This floor closes a pool robot's sealed motor box from below, carries a 1.6 kg battery and passes 39 W to the water. Datum: midway between the axles, rearward positive, heights from the box joint. The box wall measures 198 x 161 mm outside, from 4.5 to 165.5; its 14 M4 screws are at (0, -2), (±56, -2), (±105.5, 10 / 55 / 132 / 160), (±56, 172) and (0, 172). A silicone gasket, 2.3 mm wide and 2.9 mm high, runs centred under the wall's outer face. The joint must hold 0.5 bar, or 1,590 N. The chassis opening is 248 x 168 mm, from -9 to 159, flush at -13.5. Chassis screws are at (±45, -15), (±117, -15) and (±100, 184), and 5 mm pegs at (±84, 173). The front four screws are M4, from below through the chassis floor, whose top is at -10.5; the rear two are 3.5 mm, from above into chassis bosses at -4. A battery clamp sits at +12, at (±76, 42 / 122). A magnetic plug, 26 mm across, enters from below at (88, 82) and must work a switch inside. Air must not stay underneath. Chlorinated and salt water; 20,000 a year.

Heat, threads and a magnet that must act through the wall all point to aluminium; A380 die-casts well at this number. A conversion coat and powder keep the pool water off it, except in the threads, which powder would choke; there the stainless screws go in with PTFE paste.

The plate is 4 mm thick, and 5.7 mm over the fins. Below it, 33 fins at 7 mm pitch reach the robot's underside and make the wetted area about three times the plain field. Their 3° draft lets them leave the die. Two gaps across the fins lead trapped air to a 2.5 mm hole at each side.

A groove 3.6 mm wide and 2.3 mm deep takes the gasket. In 4 mm it would leave only 1.7 mm of plate. A bead beneath it would cure that, but would shut in a layer of air up to 1.7 mm deep while the robot is level, and none may stay. So the plate's underside lies 1.7 mm lower under the groove, over the whole fin field and over the 3 mm strip behind it; this adds about 0.1 kg and leaves 3.4 mm under the groove, except over the plug's socket. The socket, empty during a run, would keep air 9.5 mm deep. A 4 mm wide slot, as high as the socket, leads from it to a third 2.5 mm air hole at (117, 82), and leaves the plug 95% of the wall that grips it. All through threads lie outside the gasket, and each box screw carries 1,590 / 14 = 114 N; its tapped hole is 9 mm deep. The clamp's threads are inside, so they are blind, in posts 12 mm high. The plug's socket leaves 4 mm of plate above it, but reaches under the gasket's groove, where 1.7 mm is left for some 18 mm. That is enough: even if the socket's whole 26 mm ceiling were so thin, 0.5 bar would stress it to 0.75 x 0.05 x 13² / 1.7² = 2.2 MPa. The threaded holes are drilled and tapped after casting. The two 4 mm holes for the rear chassis screws have no draft, so they are drilled too. The plate's edge would drag in the die if it stood upright, so it leans in by 3° toward the top.

The model, in CadQuery:

```python
"""Box floor. x runs across, y rearward; z = 0 is the pool's floor, 34 below the box joint."""

import math
import cadquery as cq

WALL = 3
CAST_DRAFT = 3
MEDIUM = 3.5  # thread-forming screws, A4 stainless
CLEAR = {MEDIUM: 4.0}
UP = (0, 0, 1)
DOWN = (0, 0, -1)
FLOOR_Z = 20.5
FIN_X, FIN_Y, FIN_PITCH, FIN_TIP = 124, (-9, 159), 7, 1.6
FIELD_DROP = 1.7  # the plate's underside lies so much lower over the fins and under the gasket, all on one level, so that no air is shut in
AIR_WAYS, AIR_WAY_W, AIR_HOLE_X, AIR_HOLE_D = (22, 143), 4, 117, 2.5  # two ways across the fins lead their air to a hole at each side
BASE_Z = 30
BASE_T = 4
BASE_END = 179
HEEL_Z = 35.5
FOOT_SCREWS = [(45, -15), (117, -15)]
HEEL_SCREW = (100, 184)
CAP_AT = (88, 82)
CAP_D = 26
BOX_X = 99
BOX_Y = (4.5, 165.5)
BOX_Z = BASE_Z + BASE_T
BOX_SCREWS = [(0, -2), (56, -2), (105.5, 10), (105.5, 55), (105.5, 132), (105.5, 160), (56, 172), (0, 172)]
BOX_PEG = (84, 173)
BOX_PEG_D = 5
GROOVE_W = 3.6
GROOVE_H = 2.3
CLAMP_SCREWS = [(76, 42), (76, 122)]
CLAMP_Z = 46
CLAMP_TAP = 8.5
CLAMP_DRILL = 12


def lean(depth, degrees):
    """How far a drafted face moves over that depth."""
    return abs(depth) * math.tan(math.radians(degrees))


def cone(at, way, d0, d1, length):
    """A round of d0 at the point, and of d1 so far along the way."""
    at, way = cq.Vector(*at), cq.Vector(*way)
    if abs(d0 - d1) < 1e-6:
        return cq.Solid.makeCylinder(d0 / 2, length, at, way)
    return cq.Solid.makeCone(d0 / 2, d1 / 2, length, at, way)


def boss(tip, way, d, length, degrees):
    """A round of d at its tip that thickens toward its root, so far along the way."""
    return cone(tip, way, d, d + 2 * lean(length, degrees), length)


def outline(corners, grow, h):
    """The corner arcs of a rounded rectangle at height h, set out by grow; each as its three points."""
    u0, u1, v0, v1, r = corners
    centres = [(u1 - r, v1 - r), (u0 + r, v1 - r), (u0 + r, v0 + r), (u1 - r, v0 + r)]
    return [
        [
            cq.Vector(u + (r + grow) * math.cos(math.radians(a)), v + (r + grow) * math.sin(math.radians(a)), h)
            for a in (90 * k, 90 * k + 45, 90 * k + 90)
        ]
        for k, (u, v) in enumerate(centres)
    ]


def face_of(arcs):
    edges = []
    for k, arc in enumerate(arcs):
        edges += [cq.Edge.makeLine(arcs[k - 1][2], arc[0]), cq.Edge.makeThreePointArc(*arc)]
    return cq.Face.makeFromWires(cq.Wire.assembleEdges(edges))


def slab(corners, h0, h1, grow=0.0, degrees=0.0):
    """The rounded rectangle (u0, u1, v0, v1, radius) at h0, carried to h1; with degrees it widens on the way."""
    lower = outline(corners, grow, h0)
    upper = outline(corners, grow + lean(h1 - h0, degrees), h1)
    faces = [face_of(lower), face_of(upper)]
    for k in range(4):
        a, b = lower[k], upper[k]
        faces.append(cq.Face.makeRuledSurface(cq.Edge.makeThreePointArc(*a), cq.Edge.makeThreePointArc(*b)))
        flat = [lower[k - 1][2], a[0], b[0], upper[k - 1][2]]
        faces.append(cq.Face.makeFromWires(cq.Wire.makePolygon(flat, close=True)))
    return cq.Solid.makeSolid(cq.Shell.makeShell(faces))


def group(shapes):
    return cq.Workplane("XY").newObject(shapes)


def sides(places):
    return [(s * x, *rest) for x, *rest in places for s in ((1, -1) if x else (1,))]


def floor_taps():
    """The through holes in the box floor that are tapped M4, with the height of each boss's underside."""
    return [
        *((x, y, FLOOR_Z + WALL) for x, y in sides(FOOT_SCREWS)),
        *((x, y, BASE_Z - 5) for x, y in sides(BOX_SCREWS)),
    ]


def fins(under):
    """The fins, parted by the air ways; the outermost ones are shorter."""
    (front, rear), count = FIN_Y, int((FIN_X - 6) // FIN_PITCH)
    breaks = [y + v * AIR_WAY_W / 2 for y in AIR_WAYS for v in (-1, 1)]
    height = under - FLOOR_Z
    spread = 2 * lean(height, CAST_DRAFT)
    ribs = []
    for short, places in ((1, range(1 - count, count)), (7, (-count, count))):
        for start, end in zip([front + short, *breaks[1::2]], [*breaks[::2], rear - short]):
            ribs += (
                cq.Workplane("XY", origin=(0, (start + end) / 2, under))
                .pushPoints([(k * FIN_PITCH, 0) for k in places])
                .rect(FIN_TIP + spread, end - start + spread)
                .extrude(-height, taper=CAST_DRAFT)
                .solids()
                .vals()
            )
    return group(ribs)


def floor_casting():
    """The finned floor of the motor box, which gives the heat of the pack and the drives to the water."""
    field = (-FIN_X, FIN_X, *FIN_Y, 18)
    under, root, (front, rear), heels = BASE_Z + 0.5, BASE_Z - FIELD_DROP, FIN_Y, sides([HEEL_SCREW])

    # the plate, with its feet in front and heels behind
    floor = cq.Workplane(obj=slab((-FIN_X, FIN_X, front, BASE_END, 18), BASE_Z, BOX_Z, degrees=-CAST_DRAFT))
    floor = floor.union(group([
        *[slab((x - 5, x + 5, y - 5, front + 6, 4.5), BASE_Z, BOX_Z, degrees=-CAST_DRAFT) for x, y in sides(FOOT_SCREWS)],
        *[slab((x - 6, x + 6, BASE_END - 9, y + 5, 4.5), BASE_Z, BOX_Z, degrees=-CAST_DRAFT) for x, y in heels],
    ]))
    floor = floor.union(group([boss((x, y, HEEL_Z), DOWN, 8, HEEL_Z - BOX_Z + 1, CAST_DRAFT) for x, y in heels]))

    # the lower underside, under the gasket and all within it
    floor = floor.union(group([slab(box_plan(), root, under, grow=GROOVE_W / 2 + 1.5, degrees=CAST_DRAFT)]))

    # the fins in their frame, which is closed above by the same lower underside
    frame = slab(field, FLOOR_Z, under, grow=-0.6, degrees=CAST_DRAFT).cut(
        slab(field, FLOOR_Z, root, grow=-2.6, degrees=-CAST_DRAFT)
    )
    floor = floor.union(group([frame])).union(fins(under))

    # the air holes: one at each side for the fins, and one for the plug's socket
    floor = floor.cut(group([
        boss((x, y, root), UP, AIR_HOLE_D, BOX_Z - root, CAST_DRAFT)
        for x, y in (*sides([(AIR_HOLE_X, AIR_WAYS[0])]), (AIR_HOLE_X, CAP_AT[1]))
    ]))

    # the magnetic plug's socket, and bosses for the threads
    floor = floor.union(group([
        boss((*CAP_AT, FLOOR_Z), UP, CAP_D + 4, under - FLOOR_Z, CAST_DRAFT),
        *[boss((x, y, z), UP, 8, under - z, CAST_DRAFT) for x, y, z in floor_taps()],
        *[boss((x, y, CLAMP_Z), DOWN, 8, CLAMP_Z - under, 2) for x, y in sides(CLAMP_SCREWS)],
    ]))

    # the socket's room, with a slot that leads its air to the hole beside it; the gasket's groove, and the other holes
    slot_end = AIR_HOLE_X + AIR_WAY_W / 2
    slot = (
        cq.Workplane("XY", origin=((CAP_AT[0] + slot_end) / 2, CAP_AT[1], FLOOR_Z))
        .rect(slot_end - CAP_AT[0], AIR_WAY_W)
        .extrude(BASE_Z - FLOOR_Z, taper=CAST_DRAFT)
    )
    return (
        floor.cut(group([cone((*CAP_AT, FLOOR_Z), UP, CAP_D, CAP_D - 0.6, BASE_Z - FLOOR_Z)]))
        .cut(slot)
        .cut(group([gasket_ring(GROOVE_W / 2, BOX_Z - GROOVE_H, BOX_Z, CAST_DRAFT)]))
        .cut(group([
            *[boss((x, y, BASE_Z), UP, BOX_PEG_D + 1.2, BASE_T, CAST_DRAFT) for x, y in sides([BOX_PEG])],
            *[cone((x, y, FLOOR_Z), UP, 8, 7.4, z - FLOOR_Z) for x, y, z in floor_taps() if front < y < rear],
            *[cone((x, y, BASE_Z - 1), UP, CLEAR[MEDIUM], CLEAR[MEDIUM], HEEL_Z - BASE_Z + 2) for x, y in heels],
        ]))
    )


def box_plan():
    return (-BOX_X, BOX_X, *BOX_Y, 12)


def gasket_ring(half, z0, z1, degrees=0.0):
    """A ring under the box's wall, of that half width at z0."""
    return slab(box_plan(), z0, z1, grow=half, degrees=degrees).cut(
        slab(box_plan(), z0, z1, grow=-half, degrees=-degrees)
    )


clamp_hole = (
    cq.Workplane("XZ")
    .polyline([
        (0, 0), (2, 0), (2, -CLAMP_TAP), (1.65, -CLAMP_TAP), (1.65, -(CLAMP_DRILL - 1)), (0, -CLAMP_DRILL),
    ])
    .close()
    .revolve(360, (0, 0, 0), (0, 1, 0))
)

floor = floor_casting().cut(group([cone((x, y, z), UP, 4, 4, BOX_Z - z) for x, y, z in floor_taps()]))
for x, y in sides(CLAMP_SCREWS):
    floor = floor.cut(clamp_hole.translate((x, y, CLAMP_Z)))

result = floor
```
